On a toy robot's chest sits a raised, milky square that looks like a lamp but is not lit. It shows through a window of 20.7 × 19.7 mm, corner radius 3.6, in a panel that reaches from 0.2 mm above the torso's skin to 1.2 mm under it. Behind the panel the torso has a pocket of 23.4 × 22.4 mm, whose floor lies 2.2 mm under the skin, with a notch 6 mm high that adds about 0.5 mm at one side. The skin there is crowned, with radii of 164 mm up and down and 360 mm across. Children will press and pull it with up to 70 N, and it may not come out. The panel goes on last. 200,000 a year.

A flange trapped behind the panel holds the square without glue or screws. It stands out about 1.3 mm all round and is 1 mm thick, which fills the space between the panel's back and the pocket's floor. A 70 N pull shears it over a perimeter of about 74 mm, so the stress is only about 1 MPa.

The visible part stands 2 mm above the skin, with its front edges rounded 1 mm for small fingers. Front and flange follow the chest's crown, so the step looks even. The square is hollow from behind, with a 1.6 mm face and sides of about 1.4 mm, which keeps sink marks off the face.

It is injection moulded in milky ABS and parted at the flange. The gate's stub stays on the hidden edge, in the pocket's notch.

CAD program (build123d, mm):

```python
"""Chest square, in its place on the toy: the origin is on the floor under the torso, z points up and the front faces +y. The middle of the square and its window is at x = 0, z = 96.5."""

import math
from functools import cache
from build123d import *

PLATE = 1.6  # the face's thickness, and how far the hollow's outline lies inside the square's
DRAFT = 1  # degrees
BELLY_Y = 39.2
BELLY_Z = 51.5
BELLY_R = 164
BELLY_CROWN = 360
PANEL_T = 1.2
SQUARE_W, SQUARE_H, SQUARE_R, SQUARE_Z, SQUARE_PROUD, SQUARE_FLANGE = 20.5, 19.5, 3.5, 96.5, 2, 1.2


def sin(degrees):
    return math.sin(math.radians(degrees))


def cos(degrees):
    return math.cos(math.radians(degrees))


def tan(degrees):
    return math.tan(math.radians(degrees))


def polar(r, angle, centre=(0, 0)):
    return centre[0] + r * cos(angle), centre[1] + r * sin(angle)


def across(y):
    """The plane at depth y, seen from behind."""
    return Plane.XZ.offset(-y)


def level(z):
    return Plane.XY.offset(z)


def rect(u0, u1, v0, v1, r=0):
    (u0, u1), (v0, v1) = sorted((u0, u1)), sorted((v0, v1))
    return [(u0, v0, r), (u1, v0, r), (u1, v1, r), (u0, v1, r)]


def around(u, v, w, h, r=0):
    return rect(u - w / 2, u + w / 2, v - h / 2, v + h / 2, r)


def outline(corners, grow=0.0):
    """A closed outline through corners (u, v, radius), moved outward by grow."""
    points, turns = [Vector(u, v) for u, v, _ in corners], []
    for k, (point, (_, _, r)) in enumerate(zip(points, corners)):
        a, b = (points[k - 1] - point).normalized(), (points[(k + 1) % len(points)] - point).normalized()
        half, middle, out = math.degrees(math.acos(a.dot(b))) / 2, (a + b).normalized(), grow if b.cross(a).Z > 0 else -grow
        centre = point + middle * (r / sin(half))
        if r:
            turns.append([centre + (p - centre).normalized() * (r + out) for p in (point + a * (r / tan(half)), point, point + b * (r / tan(half)))])
        else:
            turns.append([point - middle * (out / sin(half))])
    edges = []
    for turn, following in zip(turns, turns[1:] + turns[:1]):
        if len(turn) == 3:
            edges.append(Edge.make_three_point_arc(*turn))
        if (following[0] - turn[-1]).length > 1e-5:
            edges.append(Edge.make_line(turn[-1], following[0]))
    return Wire(edges)


def pad(corners, root, tip, on=across, draft=DRAFT, grow=0.0):
    """A drafted rib, wall or pocket that has this outline at its tip."""
    if not draft:
        return Solid.extrude(Face(on(root) * outline(corners, grow)), on(tip).origin - on(root).origin)
    return Solid.make_loft([on(root) * outline(corners, grow + abs(tip - root) * tan(draft)), on(tip) * outline(corners, grow)], ruled=True)


@cache
def belly(inset=0.0):
    """All that lies inside the front, which is crowned both ways."""
    sections = []
    for angle in range(-8, 33, 8):
        y, z = polar(BELLY_R - inset, angle, (BELLY_Y - BELLY_R, BELLY_Z))
        arc = [polar(BELLY_CROWN, a, (0, y - BELLY_CROWN)) for a in (80, 90, 100)]
        sections.append(level(z) * Wire([Edge.make_three_point_arc(*arc), *Wire.make_polygon([arc[2], (arc[2][0], -12), (arc[0][0], -12), arc[0]], close=False).edges()]))
    return Solid.make_loft(sections)


SQUARE = around(0, SQUARE_Z, SQUARE_W, SQUARE_H, SQUARE_R)


def layer(corners, outer, inner, grow=0.0):
    """A patch of the front between two depths under its skin; outer = None leaves it open to the outside."""
    patch = pad(corners, BELLY_Y + 4, 12, draft=0, grow=grow) - belly(inner)
    return patch if outer is None else patch & belly(outer)


with BuildPart() as square:
    add(pad(SQUARE, 25, BELLY_Y, grow=-0.2) & belly(-SQUARE_PROUD))
    fillet(square.faces().sort_by(Axis.Y)[-1].edges(), 1)
    add(belly(PANEL_T + 0.5), mode=Mode.SUBTRACT)
    add(layer(SQUARE, PANEL_T, PANEL_T + 1, SQUARE_FLANGE))  # trapped behind the panel
    add(pad(SQUARE, 25, BELLY_Y, grow=-PLATE) & belly(PLATE - SQUARE_PROUD), mode=Mode.SUBTRACT)

result = square.part
```
